A small drag chain lies along the top of a robot's arm and rolls back and forth. It needs a bed that keeps it from slipping off backward. Lengths are from the arm beam's free end, widths from the arm's rear face.

- Arm beam: 370 mm long; its top is flat from 3 to 33 mm. A T-slot runs along it, centred at 14 mm, for M3 square nuts.
- Chain: 20 mm wide, 12 mm high, centred at 14 mm. Its fixed end has M3 screws at 358 and 365 mm.
- A moving bracket passes in front, from 40 mm.
- End plates close the beam at 0 and 370 mm.
- Technicians reach over the arm, so edges must not cut.
- 300 a year.

The beam already carries the weight, so the tray only has to give a smooth bed and a rear edge. An L of 2 mm stainless steel 304 does both. It is laser cut and folded once, and chain links can rub on it without wearing through a coating.

The bed is 31 mm wide, which leaves 9 mm to the moving bracket. The rear lip rises 6 mm above the bed, half the chain's height, and stands 2 mm clear of the chain's side. The tray is as long as the beam, so the chain meets no step on its way.

Three 3.4 mm holes are enough. Two lie under the chain's fixed end, so its own screws pass through the tray into the slot nuts and clamp both. The third holds the free end, 12 mm in. All cut edges that a hand can reach are broken by 0.3 mm with a brush.

CAD program (OpenSCAD, mm):

```openscad
/* Y tray, the bed of the chain on the arm.

x points up from the beam's middle, y along the arm and z forward from its rear face.
y starts 10 mm outside the beam's free end, so the tray runs from 10 to 380. Sizes of X and Z belong to the robot's other axes.
*/

$fn = 96;
eps = 0.01;

clearance = 3.4;  // M3
EDGE_BREAK = 0.3;  // brushed onto the cut edges of trays and covers, which are too long for the tumbler
width = 65;
tray_slot = 14;
SHEET = 2;
BEND_R = 2;
TRAY_LIP = 8;  // the lip is as low as the brake folds it
link_holes = [10, 17];
floor_x = width / 2 + SHEET;
fixed = 358;
tray = [10, 380];
tray_edge = 31;
TRAY_MARGIN = 12;

length = tray[1] - tray[0];
bend = BEND_R + SHEET;  // outer radius

// Section across the sheet, at its distance from the bend's axis
module sheet_core() {
    translate([BEND_R + EDGE_BREAK, EDGE_BREAK])
        square([SHEET - 2 * EDGE_BREAK, length - 2 * EDGE_BREAK]);
}

module sheet_section() {
    hull() {
        translate([BEND_R + EDGE_BREAK, 0])
            square([SHEET - 2 * EDGE_BREAK, length]);
        translate([BEND_R, EDGE_BREAK])
            square([SHEET, length - 2 * EDGE_BREAK]);
    }
}

// Flat side of the fold, with a broken rim at its far end
module leaf(reach) {
    rotate([90, 0, 0])
        hull() {
            linear_extrude(reach - EDGE_BREAK) sheet_section();
            linear_extrude(reach) sheet_core();
        }
}

module folded() {
    translate([floor_x + BEND_R, tray[1], bend])
        rotate([90, 180, 0]) {
            rotate_extrude(angle = 90) sheet_section();
            leaf(tray_edge - bend);
            rotate([0, 0, 90]) mirror([0, 1, 0]) leaf(TRAY_LIP - bend);
        }
}

module screw_hole(y) {
    translate([floor_x - SHEET - eps, y, tray_slot])
        rotate([0, 90, 0])
            cylinder(d = clearance, h = SHEET + 2 * eps);
}

difference() {
    folded();
    screw_hole(tray[0] + TRAY_MARGIN);
    // anchor of the chain's end link
    for (hole = link_holes) screw_hole(fixed + hole);
}
```
